A 3 mm steel sheet of about 10 kg lies on a pallet frame of 45 mm slotted extrusion. Two dowels place it, and this part only keeps it from jumping when the pallet is carried over bumps, about 50 N at each of four points. From the middle of the rail's 10 mm slot, the sheet's edge is 12 mm inward, and the nearest workpiece begins 30 mm inward. An M6 slot nut sits in the slot. Robot fingers pass 60 mm above the rail. Eight are used on each pallet, so 480 a year, in coolant drips and chips.

The load is small, so the space around it sets the shape. A stepped block milled from aluminium flat bar is enough, and 480 a year do not justify a die.

The heel stands on the rail and spans the slot, bearing on both sides of it. The toe is cut 3 mm higher, the thickness of the sheet. It starts 10 mm from the slot's middle, 2 mm before the sheet's edge, and ends at 22 mm. So it covers 10 mm of sheet and stays 8 mm away from the workpiece.

The block is 9 mm high, which leaves 6 mm in the toe. With the button head of an M6 screw it rises about 12 mm, well under the fingers' 60 mm. It is 56 mm long, so the toe holds a broad piece of the sheet's edge. A single 6.6 mm hole takes the screw.

The part in CadQuery (millimetres):

```python
"""Tray clamp. Its heel stands on the rail and its toe on the tray."""

import cadquery as cq

SHEET_T = 3
CLEAR = {3: 3.4, 4: 4.5, 5: 5.5, 6: 6.6, 8: 9, 10: 11, 12: 13.5, 16: 17.5}


def block(x0, x1, y0, y1, z0, z1):
    return cq.Workplane("XY", origin=(x0, y0, z0)).box(
        x1 - x0, y1 - y0, z1 - z0, centered=False
    )


clamp = (
    block(-28, 28, -22, 12, 0, 9)
    .cut(block(-28, 28, -22, -10, 0, SHEET_T))
    .copyWorkplane(cq.Workplane("XY", origin=(0, 0, 9)))
    .hole(CLEAR[6], 9)
)

result = clamp
```
